This plate closes the connector box at the back of a robot's base and carries all that is plugged in there. Coordinates are in mm: u to the robot's left from its middle, v up from the floor.

The box's mouth spans u ±84, v 42 to 168. Its M4 threads are at u 0 and ±91, v 35 and 175. Screws clamp on ø5.6 × 5.3 sleeves over a gasket that closes to 1.3.

Outside sit two sockets. Power, at (−42, 105), needs a 36 × 86 opening and M4 screws on 32 × 103. Signal, at (12, 105), needs 36 × 50 and 32 × 70. Inside go a circuit board on four ø4.2 press-in standoffs, 36 × 104 about (56, 105); an M6 earth stud at (−74, 55); and two M6 pillars at (−14, 57) and (−14, 153), which hold a cable bundle that twists. IP54; 400 a year.

Everything here mounts on one flat face, so a flat plate will do. Mild steel suits it: it carries the earth connection, holds threads, and takes the pull of heavy plugs. The laser cuts outline, openings and holes in one go.

The sleeves settle the thickness: 5.3 − 1.3 = 4 mm. That also gives four turns of thread for M6 and more than five for M4, so sockets, earth stud and pillars screw straight into the plate.

The plate measures 198 × 156 mm with 6 mm corners. It overlaps the mouth by 15 mm all round, which leaves room for the gasket and the six screws. Their holes are ø5.7, to pass the sleeves.

The standoffs are pressed into ø4.2 holes, so they also bond the board to the plate. After cutting, the plate is tapped, tumbled to take off sharp edges, and painted with its threads, ø4.2 and ø5.7 holes plugged, since paint there would jam the screws, insulate the standoffs and keep out the sleeves, which have only 0.1 mm of room. A serrated washer under the earth lug bites through the paint.

The model, in build123d:

```python
"""Connector plate."""

import math
from collections import namedtuple
from build123d import *

J2_HEIGHT = 488
J2_AHEAD = 170
ELBOW_RISE = 200
STOCK = 3  # on cast faces that are machined
LEAD_IN = 0.5  # chamfer of seats and spigots
GASKET = 2
GASKET_WIDTH = 10
SLEEVE_HOLE = 5.7
PITCH = {3: 0.5, 4: 0.7, 5: 0.8, 6: 1, 8: 1.25, 10: 1.5, 12: 1.75, 14: 2}
CLEAR = {3: 3.4, 4: 4.5, 5: 5.5, 6: 6.6, 8: 9, 10: 11, 12: 13.5, 14: 15.5}
DRILL_POINT = 140
FORE, AFT, LEFT, RIGHT, UP, DOWN = (Vector(v) for v in ((1, 0, 0), (-1, 0, 0), (0, 1, 0), (0, -1, 0), (0, 0, 1), (0, 0, -1)))


def polar(r, degrees, centre=(0, 0)):
    return centre[0] + r * math.cos(math.radians(degrees)), centre[1] + r * math.sin(math.radians(degrees))


def rounded(*corners):
    """The outline of a polygon whose corners (u, v, r) are rounded."""
    circles = []
    for before, (u, v, r), after in zip(corners[-1:] + corners[:-1], corners, corners[1:] + corners[:1]):
        come, go = math.atan2(v - before[1], u - before[0]), math.atan2(after[1] - v, after[0] - u)
        turn = (go - come + math.pi) % math.tau - math.pi
        r = math.copysign(r, turn)
        circles.append((*polar(r / math.cos(turn / 2), math.degrees(come + turn / 2) + 90, (u, v)), r))
    return circles


def oblong(u0, u1, v0, v1, r):
    return [(u0 + r, v0 + r, r), (u1 - r, v0 + r, r), (u1 - r, v1 - r, r), (u0 + r, v1 - r, r)]


def arcs(outline, inset=0.0):
    """Each corner as (centre, radius, angle of the normal at its start, angle turned), with the outline moved in by inset."""
    if len(outline) == 1:
        return [(outline[0][:2], outline[0][2] - inset, 0, 360)]
    normals = [math.degrees(math.atan2(b[1] - a[1], b[0] - a[0]) - math.acos((a[2] - b[2]) / math.dist(a[:2], b[:2])))
               for a, b in zip(outline, outline[1:] + outline[:1])]
    found = []
    for (u, v, r), start, end in zip(outline, normals[-1:] + normals[:-1], normals):
        turn = (end - start) % 360 if r > 0 else -((start - end) % 360)
        kept = max(r - inset, 1) if r > 0 else min(r - inset, -1)
        centre = polar((r - inset - kept) / math.cos(math.radians(turn / 2)), start + turn / 2, (u, v))
        found.append((centre, kept, start, turn))
    return found


def inside(outline, inset):
    return [(*centre, r) for centre, r, _, _ in arcs(outline, inset)]


def section(outline, inset=0.0, plane=Plane.XY):
    """The outline as a face on a plane."""
    corners = arcs(outline, inset)
    if len(corners) == 1:
        return Face(Wire.make_circle(corners[0][1], Plane(plane.from_local_coords(corners[0][0]), plane.x_dir, plane.z_dir)))
    points = [[plane.from_local_coords(polar(r, start + turn * k / 2, centre)) for k in range(3)] for centre, r, start, turn in corners]
    edges = []
    for this, following in zip(points, points[1:] + points[:1]):
        edges += [Edge.make_three_point_arc(*this), Edge.make_line(this[2], following[0])]
    return Face(Wire(edges))


def prism(outline, plane, start, end, inset=0.0):
    return Solid.extrude(section(outline, inset, plane.offset(start)), plane.z_dir * (end - start))


def spun(profile, origin=(0, 0, 0), along=UP):
    """A body of revolution from its half section: points (radius, distance along the axis)."""
    plane = Plane(origin, z_dir=along)
    half = Face(Wire.make_polygon([plane.from_local_coords((r, 0, h)) for r, h in profile]))
    return Solid.revolve(half, 360, Axis(origin, along))


Holes = namedtuple("Holes", "kind spots out d depth cored point", defaults=[0, DRILL_POINT])
Milled = namedtuple("Milled", "kind outline plane level out height")


def tapped(spots, out, size, depth, through=False):
    return Holes("tap through" if through else "tap", [Vector(p) for p in spots], out, size, depth)


def on(plane, level, points):
    return [plane.from_local_coords((u, v, level)) for u, v in points]


def drill_depth(holes):
    """How deep the drill's full diameter goes."""
    return holes.depth + {"tap": 2 * PITCH.get(holes.d, 0) + 0.5, "ream": 1.5}.get(holes.kind, 0)


def cutters(feature):
    """The solids that a machined feature takes away."""
    if isinstance(feature, Milled):
        way = feature.out.dot(feature.plane.z_dir)
        return [prism(feature.outline, feature.plane, feature.level, feature.level + way * feature.height)]
    kind, r, depth, over = feature.kind, feature.d / 2, feature.depth, STOCK + 1
    if kind in ("sink", "tap through"):
        profile = [(0, over), (r, over), (r, -depth), (0, -depth)]
    elif kind == "seat":
        profile = [(0, LEAD_IN), (r + 2 * LEAD_IN, LEAD_IN), (r, -LEAD_IN), (r, -depth), (0, -depth)]
    else:
        core = r - {"tap": PITCH.get(feature.d, 0) / 2, "ream": 0.1}.get(kind, 0)
        end = [(core, -depth), (core, -drill_depth(feature))] if core < r else []
        profile = [(0, 1), (r, 1), (r, -depth), *end, (0, -drill_depth(feature) - core / math.tan(math.radians(feature.point / 2)))]
    return [spun(profile, spot, feature.out) for spot in feature.spots]


def machine(*setups):
    """Inside BuildPart: cuts the features, set-up by set-up."""
    for setup in setups:
        add([cutter for feature in setup.values() for cutter in cutters(feature)], mode=Mode.SUBTRACT)


PAD_LENGTH = 20
PAD_HEIGHT = 12
PAD_THICK = 5
Servo = namedtuple("Servo", "name frame pilot pilot_h pcd screw flange shaft shaft_l key stator brake encoder plug grams")
SERVO_60 = Servo("AC servo motor 60 frame 220 V 400 W 1.27 Nm 3000 rpm, 24 V brake, 17-bit absolute encoder", 60, 50, 3, 70, 5, 7, 14, 30, 5, 64, 30, 20, 12, 1500)
SERVO_40 = Servo("AC servo motor 40 frame 220 V 100 W 0.32 Nm 3000 rpm, 24 V brake, 17-bit absolute encoder", 40, 30, 2.5, 46, 4, 5, 8, 25, 3, 54, 28, 18, 12, 620)
BOX_MOUTH = oblong(-84, 84, 42, 168, 12)
J1_PAD = (18, 22, 8)
RATING_PLATE_SIZE = (96, 72)
RATING_PLATE_SCREWS = (84, 60)
FLOOR_SEAT_R = 159
FLOOR_SCREWS = [polar(FLOOR_SEAT_R - 6.5, 22.5 + 45 * k) for k in range(8)]
CONNECTOR_PLATE = oblong(-99, 99, 27, 183, 6)
CONNECTOR_PLATE_SCREWS = [(y, z) for y in (-91, 0, 91) for z in (35, 175)]
TURRET_HALF = 96
BARREL_R = 102
LOBE_ANGLE, LOBE_LENGTH, LOBE_HALF = 240, 158, 55
CLAMP_SCREWS = [(-22, -48), (-22, 48)]
J2_CIRCLE = (J2_AHEAD, J2_HEIGHT)


def lobe(along, across):
    """A point of the lobe that leads the J2 motor's leads down into the turret."""
    return polar(across, LOBE_ANGLE + 90, polar(along, LOBE_ANGLE, J2_CIRCLE))


J2_CAP = [(*J2_CIRCLE, BARREL_R - 1), (*lobe(98, -LOBE_HALF - 22), -22), (*lobe(LOBE_LENGTH - 22, 22 - LOBE_HALF), 22),
          (*lobe(LOBE_LENGTH - 22, LOBE_HALF - 22), 22), (*lobe(98, LOBE_HALF + 22), -22)]
J2_CAP_SCREWS = [(polar(BARREL_R - 6.5, a, J2_CIRCLE), a) for a in (0, 90, 170)] + [(lobe(112, s * (LOBE_HALF - 5.5)), LOBE_ANGLE + s * 90) for s in (-1, 1)]
HOOD_SCREWS = [(7.5, -36), (7.5, 36), (125, -88.5), (125, 88.5), (240, -87), (240, 87)]  # along the slope, across it
J2_BOLT_PITCH, J3_BOLT_PITCH = 28, 20
HARNESS_WAY_D = 40
SADDLE_SCREWS_APART, SADDLE_HALF, SADDLE_FACE, SADDLE_BACK, SADDLE_THICK = 60, 36, 8, 28, 10  # face and back: from the middle of its notch
BOLT_PLATE = 5
J2_PLATE_R = 15
J3_PLATE_R = 12
ELBOW_BARREL_R = 80
HEAD_R = 77
HEAD_BACK = 75
SIDE_BOX = rounded((HEAD_BACK, 154, 6), (127, 102, 12), (212, 102, 36), (212, 257, 28), (HEAD_BACK, 257, 6))
SIDE_BOX_SCREWS = [(197.5, 116.5), (131, 107.5), (80.5, 158), (81, 251), (150, 251.5), (200, 245)]
REAR_COVER = [(0, ELBOW_RISE, HEAD_R), (-58, 269, -12), (-158, 247, 10), (-158, 166, 10), (-70, 144, -12)]
REAR_COVER_SCREWS = [polar(HEAD_R - 5, a, (0, ELBOW_RISE)) for a in (0, 65, 125, 235, 295)] + [(-150, 252), (-150, 160.5)]
J3_CAP = [(0, 0, ELBOW_BARREL_R)]
J3_CAP_SCREWS = [(polar(ELBOW_BARREL_R - 5.5, a), a) for a in (4, 94, 184, 274)]
J4_PLATE_SCREWS = [(u, k * v) for u, v in ((-38, 25), (38, 14)) for k in (-1, 1)]  # the inner pair lies between the belt's strands
LEAD_CLAMP_SCREWS = 31
LEAD_CLAMP_WIDTH = 10
BOSS_R = 60
WRIST_PLATE_SCREWS = [(i * 28, k * 15) for i in (-1, 1) for k in (-1, 1)]
WEB_X, WEB_Z = (-136, -96), (-32, -24)
FOREARM_COVER_HEIGHT = 24
BAND = [(-347, 21, 6), (-262, -285, -300), (-62, -66, -28), (0, 0, BOSS_R), (-22, 80, -20), (-262, -417, 530), (-347, 107, 6)]
BAND_SCREWS = [(-347, 21), (-154, 0.4), (0, -55), (0, 55), (-154, 96.5), (-347, 107)]
STOP_STRIP_SCREWS = [(WEB_X[1] - 8, y, WEB_Z[0]) for y in (-22, 0, 22)]
TRUNNION_PILOT = 36
CAP_THICK = 1.5
Cover = namedtuple("Cover", "outline screws height edge step flutes ports way raised", defaults=[0, (), (), 1, None])  # raised: the dome's outline, if it has its own
BAND_STEP, CREASE_R = 10.2, 3
BAND_DOME = inside(BAND, BAND_STEP)
BAND_DOME[2], BAND_DOME[4] = ((*polar(BOSS_R - BAND_STEP + CREASE_R + 0.1, angle), -CREASE_R) for angle in (219, 112))  # the round nose meets the band in two creases
COVERS = {
    "J2 motor cap": Cover(J2_CAP, [p for p, _ in J2_CAP_SCREWS], 104, 6, 0.4, J2_CAP_SCREWS, way=-1),
    "J3 motor cap": Cover(J3_CAP, [p for p, _ in J3_CAP_SCREWS], 99, 6, 0.4, J3_CAP_SCREWS, way=-1),
    "Elbow side cover": Cover(SIDE_BOX, SIDE_BOX_SCREWS, 26, 6, 10.5),
    "Elbow rear cover": Cover(REAR_COVER, REAR_COVER_SCREWS, 27, 5, 10, ports=[(0, ELBOW_RISE, 56)], way=-1),
    "Forearm cover right": Cover(BAND, BAND_SCREWS, FOREARM_COVER_HEIGHT, 5, raised=BAND_DOME),
    "Forearm cover left": Cover(BAND, BAND_SCREWS, FOREARM_COVER_HEIGHT, 5, way=-1, raised=BAND_DOME),
}
COVER_FLANGE = 4
Flat = namedtuple("Flat", "thickness outline windows holes")  # windows: outlines; holes: (u, v, d)


def gasket(outline, screws, width=GASKET_WIDTH):
    return Flat(GASKET, outline, [inside(outline, width)], [(*p, SLEEVE_HOLE) for p in screws])


def slot(u, v, d, travel):
    return [(u - travel / 2, v, d / 2), (u + travel / 2, v, d / 2)]


def motor_holes(servo):
    """The pilot's hole and the cores of the threads; the small motor has two ears only."""
    return [(0, 0, servo.pilot + 0.2)], [polar(servo.pcd / 2, a) for a in ((45, 225) if servo.frame < 50 else (45, 135, 225, 315))]


HOOD_ON_SLOPE = rounded((1, -57, 22), (87, -TURRET_HALF + 1, 60), (303, -TURRET_HALF + 3, 40), (303, TURRET_HALF - 3, 40), (87, TURRET_HALF - 1, 60), (1, 57, 22))
Socket = namedtuple("Socket", "name at size screws grams")  # two sizes, so that power can't be plugged into the encoders
POWER_SOCKET = Socket("heavy-duty socket size 16B, 32 crimp poles and earth, 16 A 500 V, IP65", (-42, 105), (36, 86), (32, 103), 210)
SIGNAL_SOCKET = Socket("heavy-duty socket size 6B, 24 crimp poles and screen, IP65", (12, 105), (36, 50), (32, 70), 130)
SOCKETS = {"Base socket": POWER_SOCKET, "Signal socket": SIGNAL_SOCKET}
BASE_CLAMP_AT = (8, 105)
CLAMP_BORE = 40
PILLARS_AT = [(BASE_CLAMP_AT[0] + u, BASE_CLAMP_AT[1] + v) for u, v in CLAMP_SCREWS]
BOARD_AT = (56, 105)
BOARD_SCREWS = (36, 104)
STANDOFF_D = 4.2
EARTH_STUD_AT = (-74, 55)
MOTOR_PLATE = 5
BOARD_HOLES = [(i * BOARD_SCREWS[0] / 2, k * BOARD_SCREWS[1] / 2) for i in (-1, 1) for k in (-1, 1)]
SOCKET_HOLES = [(s.at[0] + i * s.screws[0] / 2, s.at[1] + k * s.screws[1] / 2) for s in SOCKETS.values() for i in (-1, 1) for k in (-1, 1)]
SADDLE = oblong(-SADDLE_HALF, SADDLE_HALF, SADDLE_FACE, SADDLE_BACK, 2)
SADDLE[1:1] = [(-HARNESS_WAY_D / 2, SADDLE_FACE + 2, 2), (0, 0, -HARNESS_WAY_D / 2), (HARNESS_WAY_D / 2, SADDLE_FACE + 2, 2)]  # its notch
FLATS = {
    "Connector plate": Flat(COVER_FLANGE, CONNECTOR_PLATE, [oblong(*(c + k * w / 2 for c, w in zip(s.at, s.size) for k in (-1, 1)), 2) for s in SOCKETS.values()],
                            [(*p, SLEEVE_HOLE) for p in CONNECTOR_PLATE_SCREWS] + [(BOARD_AT[0] + du, BOARD_AT[1] + dv, STANDOFF_D) for du, dv in BOARD_HOLES]),
    "Floor plate": Flat(COVER_FLANGE, [(0, 0, FLOOR_SEAT_R - 1)], [], [(*p, SLEEVE_HOLE) for p in FLOOR_SCREWS]),
    "Rating plate": Flat(1, oblong(*(s * w / 2 for w in RATING_PLATE_SIZE for s in (-1, 1)), 3), [],
                         [(i * RATING_PLATE_SCREWS[0] / 2, k * RATING_PLATE_SCREWS[1] / 2, CLEAR[3]) for i in (-1, 1) for k in (-1, 1)]),
    "J4 motor plate": Flat(MOTOR_PLATE, oblong(-46.5, 46.5, -32.5, 32.5, 5), [slot(u, v, CLEAR[5], 3) for u, v in J4_PLATE_SCREWS], motor_holes(SERVO_60)[0]),
    "Wrist motor plate": Flat(MOTOR_PLATE, oblong(-35, 35, -24, 24, 4), [slot(u, v, CLEAR[4], 3) for u, v in WRIST_PLATE_SCREWS], motor_holes(SERVO_40)[0]),
    "Harness clamp": Flat(4, [(0, 0, CLAMP_BORE / 2 + 8), *((*p, 9) for p in CLAMP_SCREWS[::-1])], [], [(0, 0, CLAMP_BORE), *((*p, CLEAR[6]) for p in CLAMP_SCREWS)]),
    **{name: Flat(BOLT_PLATE, [(0, k * pitch, r) for k in (-1, 1)], [], [(0, k * pitch, CLEAR[size]) for k in (-1, 0, 1)])
       for name, pitch, r, size in (("J2 bolt plate", J2_BOLT_PITCH, J2_PLATE_R, 14), ("J3 bolt plate", J3_BOLT_PITCH, J3_PLATE_R, 10))},
    "J1 stop pad": Flat(J1_PAD[2], oblong(*(s * w / 2 for w in J1_PAD[:2] for s in (-1, 1)), 1), [], []),
    "Stop pad": Flat(PAD_THICK, oblong(-PAD_LENGTH / 2, PAD_LENGTH / 2, -PAD_HEIGHT / 2, PAD_HEIGHT / 2, 1), [], []),
    "Trunk saddle": Flat(SADDLE_THICK, SADDLE, [], []),
    "Wrist lead clamp": Flat(4, [(s * LEAD_CLAMP_SCREWS / 2, 0, LEAD_CLAMP_WIDTH / 2) for s in (-1, 1)], [], [(s * LEAD_CLAMP_SCREWS / 2, 0, CLEAR[3]) for s in (-1, 1)]),
    "Sealing cap": Flat(CAP_THICK, [(0, 0, TRUNNION_PILOT / 2 - 0.1)], [], []),
    "J5 stop strip": Flat(4, oblong(-7, 7, -30, 30, 3), [], [(0, y, CLEAR[4]) for _, y, _ in STOP_STRIP_SCREWS]),
    "Connector plate gasket": Flat(GASKET, CONNECTOR_PLATE, [BOX_MOUTH], [(*p, SLEEVE_HOLE) for p in CONNECTOR_PLATE_SCREWS]),
    "Floor plate gasket": gasket([(0, 0, FLOOR_SEAT_R - 1)], FLOOR_SCREWS, 11),
    "Hood gasket": gasket(HOOD_ON_SLOPE, HOOD_SCREWS, 15),
    "J2 cap gasket": gasket(J2_CAP, COVERS["J2 motor cap"].screws, 11),
    "J3 cap gasket": gasket(J3_CAP, COVERS["J3 motor cap"].screws, 11),
    "Side cover gasket": gasket(SIDE_BOX, SIDE_BOX_SCREWS, 11),
    "Rear cover gasket": gasket(REAR_COVER, REAR_COVER_SCREWS),
    "Forearm cover gasket": gasket(BAND, BAND_SCREWS, 11),
}
FLAT_THREADS = {
    "Connector plate": [tapped(on(Plane.XY, COVER_FLANGE, spots), UP, size, COVER_FLANGE + 1, True) for spots, size in ((SOCKET_HOLES, 4), ([EARTH_STUD_AT], 6), (PILLARS_AT, 6))],
    "J4 motor plate": [tapped(on(Plane.XY, MOTOR_PLATE, motor_holes(SERVO_60)[1]), UP, SERVO_60.screw, MOTOR_PLATE + 1, True)],
    "Wrist motor plate": [tapped(on(Plane.XY, MOTOR_PLATE, motor_holes(SERVO_40)[1]), UP, SERVO_40.screw, MOTOR_PLATE + 1, True)],
    "Trunk saddle": [tapped([(s * SADDLE_SCREWS_APART / 2, SADDLE_FACE, SADDLE_THICK / 2) for s in (-1, 1)], RIGHT, 5, 14)],
}
name = "Connector plate"

flat = FLATS[name]
with BuildPart() as plate:
    with BuildSketch():
        add(section(flat.outline))
        for window in flat.windows:
            add(section(window), mode=Mode.SUBTRACT)
        for u, v, d in flat.holes:
            with Locations((u, v)):
                Circle(d / 2, mode=Mode.SUBTRACT)
    extrude(amount=flat.thickness)
    if name in FLAT_THREADS:
        machine(dict(enumerate(FLAT_THREADS[name])))

result = plate.part
```
